Two survey cameras need a dry housing for 300 m of sea water (3.0 MPa) that keeps their calibration. The datum is the middle of its front face; depths run aft.

- Camera bar: 226 by 44 mm, lenses 180 mm apart, front surface 19 mm deep. It has two M4 holes at ±12 mm and two 4 mm dowels at ±28 mm. Bending of the housing must not reach it.
- Domes: two, 70 mm across, with 80 mm flanges that seal on the front face over 2 mm O-rings. Each ring has six M3 screws on an 89 mm circle.
- Lid: 88 mm deep, with twelve M4 screws at (±27, ±62.5), (±79, ±62.5) and (±133, ±31). It carries the electronics, and has a 3 mm pilot, 266 by 108 mm, with round ends.
- Sun hood: four M4 screws at (±26, ±58).
- Supports: M5 at ±36 mm, 63 and 81 mm deep, on a flat 67 mm below centre.
- Side plates stand at ±147 mm; foam lies 69 mm above.
- 40 a year.

Both lens seats and the bar's pad have to stay true to each other, so I mill the housing from one billet of 6061 and hard-anodise it. It is an oval, 292 by 134 by 88 mm.

The round ends carry pressure as arches. They are undercut to a 6 mm wall, where 3.0 × 67 / 6 gives 34 MPa. The undercut stops short of the back, which leaves full 13 mm walls for the lid's threads and seal.

The flat front is 13 mm thick. As a clamped strip 108 mm high it bears 3.0 × 108² / (2 × 13²) = 104 MPa, before the effect of the lens openings, so it needs a pressure test.

That face will bend a little. The camera bar therefore touches only one pad, 76 by 24 mm, in its middle, with the dowels and screws close together.

The lens openings are 60 mm. Face grooves take the O-rings of domes and lid, and the sea presses those joints shut. All screw threads are blind, so none can leak.

The part in CadQuery (millimetres):

```python
"""Stereo housing. The origin is the middle of its front face, y is up and z points forward, so depths are negative.

STEREO_Y (the front face), CRADLE_BAR_Y and KEEL_MOUNT_Y are places along the vehicle, counted aft; their differences are the supports' depths.
"""

import cadquery as cq
from math import cos, radians, sin

PITCH = {2: 0.4, 2.5: 0.45, 3: 0.5, 4: 0.7, 5: 0.8, 6: 1, 8: 1.25, 10: 1.5}
DOWEL_D = 4  # ISO 2338 m6, in holes reamed to H7
SIDES = (1, -1)
DOME_WALL = 5
FACE_GROOVE_W = 2.8
FACE_GROOVE_H = 1.5
CRADLE_BAR_Y = -117
KEEL_MOUNT_Y = -99
STEREO_Y = -180
STEREO_W = 292
STEREO_H = 134
STEREO_L = 88
STEREO_WALL = 13
STEREO_FACE_T = 13
LOBE_R, LOBE_Z = 61, (-20, -74)  # the round ends bear the pressure as arches, and are undercut to a thinner wall
LID_SCREW_R, LID_SEAL_R = 62.5, 57
STEREO_HALF = (STEREO_W - STEREO_H) / 2
LID_SCREWS = [(s * x, t * y) for s in SIDES for t in SIDES for x, y in (
    (27, LID_SCREW_R), (STEREO_HALF, LID_SCREW_R), (STEREO_HALF + LID_SCREW_R * cos(radians(30)), LID_SCREW_R * sin(radians(30))))]
LENS_X = 90
PORT_DOME_R = 35
PORT_SCREW_R = 44.5
STEREO_MOUNT_X = 36
HOOD_SCREW_Y = 58
HOOD_SCREWS = [(s * 26, t * HOOD_SCREW_Y) for s in SIDES for t in SIDES]
STEREO_BAR_T = 6
STEREO_PAD = (76, 24, 6)
STEREO_PAD_Z = -19
STEREO_BAR_SCREWS, STEREO_BAR_DOWELS, BAR_DOWEL_L = [(s * 12, 0) for s in SIDES], [(s * 28, 0) for s in SIDES], 12
UP = (0, 0, 1)
DOWN = (0, 0, -1)


def level(z=0, way=UP):
    """A workplane at one level, facing the given way."""
    return cq.Workplane(cq.Plane(origin=(0, 0, z), xDir=(1, 0, 0), normal=way))


def circle_of(radius, count, first=90):
    return [(radius * cos(radians(first + 360 * k / count)), radius * sin(radians(first + 360 * k / count))) for k in range(count)]


def bore(body, plane, points, diameter, depth):
    """Plain holes, down from each point of the workplane."""
    return body.cut(plane.pushPoints(points).circle(diameter / 2).extrude(-depth))


def tap(body, plane, points, size, grip):
    """Blind threads for screws that go in by grip: the thread runs 1.5 pitches further, and the core hole 2 more."""
    body = bore(body, plane, points, size, grip + 1.5 * PITCH[size])
    return bore(body, plane, points, size - PITCH[size], grip + 3.5 * PITCH[size])


def stadium(radius, z, height):
    """The stereo housing's oval at that end radius, extruded from z."""
    return level(z).slot2D(2 * STEREO_HALF + 2 * radius, 2 * radius).extrude(height)


STEREO_MOUNTS = [(s * STEREO_MOUNT_X, y) for y in (CRADLE_BAR_Y, KEEL_MOUNT_Y) for s in SIDES]
PORT_SCREWS = [(s * LENS_X + x, y) for s in SIDES for x, y in circle_of(PORT_SCREW_R, 6)]
LENSES = [(s * LENS_X, 0) for s in SIDES]

r = STEREO_H / 2
housing = stadium(r, 0, -STEREO_L)
housing = housing.cut(stadium(r - STEREO_WALL, -STEREO_FACE_T, -STEREO_L))
housing = bore(housing, level(LOBE_Z[0]), [(s * STEREO_HALF, 0) for s in SIDES], 2 * LOBE_R, LOBE_Z[0] - LOBE_Z[1])

pad_w, pad_h, pad_r = STEREO_PAD
pad = level(STEREO_PAD_Z).rect(pad_w, pad_h).extrude(-STEREO_FACE_T - STEREO_PAD_Z).edges("|Z").fillet(pad_r)
housing = housing.union(pad)
housing = tap(housing, level(STEREO_PAD_Z, DOWN), STEREO_BAR_SCREWS, 4, 10)
housing = bore(housing, level(STEREO_PAD_Z, DOWN), STEREO_BAR_DOWELS, DOWEL_D, BAR_DOWEL_L - STEREO_BAR_T + 1)

housing = bore(housing, level(), LENSES, 2 * (PORT_DOME_R - DOME_WALL), STEREO_FACE_T)

# face grooves for the O-rings
port_grooves = (
    level()
    .pushPoints(LENSES).circle(PORT_DOME_R + FACE_GROOVE_W / 2)
    .pushPoints(LENSES).circle(PORT_DOME_R - FACE_GROOVE_W / 2)
    .extrude(-FACE_GROOVE_H)
)
lid_groove = stadium(LID_SEAL_R + FACE_GROOVE_W / 2, -STEREO_L, FACE_GROOVE_H).cut(
    stadium(LID_SEAL_R - FACE_GROOVE_W / 2, -STEREO_L, FACE_GROOVE_H))
housing = housing.cut(port_grooves).cut(lid_groove)

housing = tap(housing, level(), PORT_SCREWS, 3, 6)
housing = tap(housing, level(), HOOD_SCREWS, 4, 9)
housing = tap(housing, level(-STEREO_L, DOWN), LID_SCREWS, 4, 8)
housing = tap(housing, cq.Workplane("XZ", origin=(0, -r, 0)), [(x, STEREO_Y - y) for x, y in STEREO_MOUNTS], 5, 7)

result = housing
```
